Each coil-over of a rover hangs from its wall on a bolt between two of these pieces.

- Datum: the axis of the M10 bolt.
- The wall is upright, 3 mm S355, its face 52 mm from the axis. Openings may be cut in it. A frame rail backs it from 13 mm below the axis to 27 mm above. Under the rail a rib, 3 mm thick and 24 mm deep, is welded to the wall's inside in line with each piece, from 15 to 171 mm below the axis; it stiffens the sheet where the piece pulls on it in a bump.
- The damper's eye is 19.7 mm wide. The damper runs down and away from the wall, 7 to 12 degrees off upright.
- Its spring seat, 46 mm across, begins 31 mm below the axis.
- In a bump the damper pushes up with 4.6 kN, shared by the two pieces.
- The two bolt holes must line up.
- Mud, water, stones.
- 160 a year.

Each ear takes 2.3 kN at 52 mm from the wall, so 120 N m arrive at its root. A flat plate standing on edge carries this well. It is laser-cut from 4 mm S355, to match the wall it is welded to.

The root is 64 mm high, from 42 mm below the bolt to 22 mm above. Its section modulus is 4 x 64² / 6 = 2,730 mm³, which gives 44 MPa. The lower edge climbs from the root toward the bolt and passes over the spring seat. Round the bolt the ear reaches 13 mm out, and the bolt presses on its hole with 2,300 / (10 x 4) = 58 MPa.

A tab, 20 mm long and 2.5 mm proud, sits in a slot of the wall and places the ear for welding. Welding still pulls thin plates about, so the 10.2 mm holes are drilled through both ears together afterwards.

The part in CadQuery (millimetres):

```python
"""Damper ear. The bolt is at the origin, the wall toward -x."""

import cadquery as cq

SPINE_W = 410
WALL_T = 3
WALL_Y = SPINE_W / 2 + WALL_T  # outer face
TAB_L = WALL_T - 0.5
EAR_TAB = (310, 330)
SHOCK_TOP = (260, 318)
EAR_T = 4
EAR_R = 13
EAR_HOLE = 10.2


def tab(x, low, high):
    """Corners of a tab on the edge at x, from its upper end."""
    return [(x, high), (x - TAB_L, high), (x - TAB_L, low), (x, low)]


root = WALL_Y - SHOCK_TOP[0]

result = (
    cq.Workplane("XY")
    .polyline(
        [
            (root, -42),
            (EAR_R, -EAR_R),
            (EAR_R, EAR_R),
            (root, 22),
            *tab(root, *(z - SHOCK_TOP[1] for z in EAR_TAB)),
        ]
    )
    .close()
    .extrude(EAR_T / 2, both=True)
    .edges("|Z")
    .edges(cq.selectors.NearestToPointSelector((EAR_R, -EAR_R, 0)))
    .fillet(10)
    .edges("|Z")
    .edges(cq.selectors.NearestToPointSelector((EAR_R, EAR_R, 0)))
    .fillet(12)
    .faces(">Z")
    .workplane(origin=(0, 0, 0))
    .hole(EAR_HOLE)
)
```
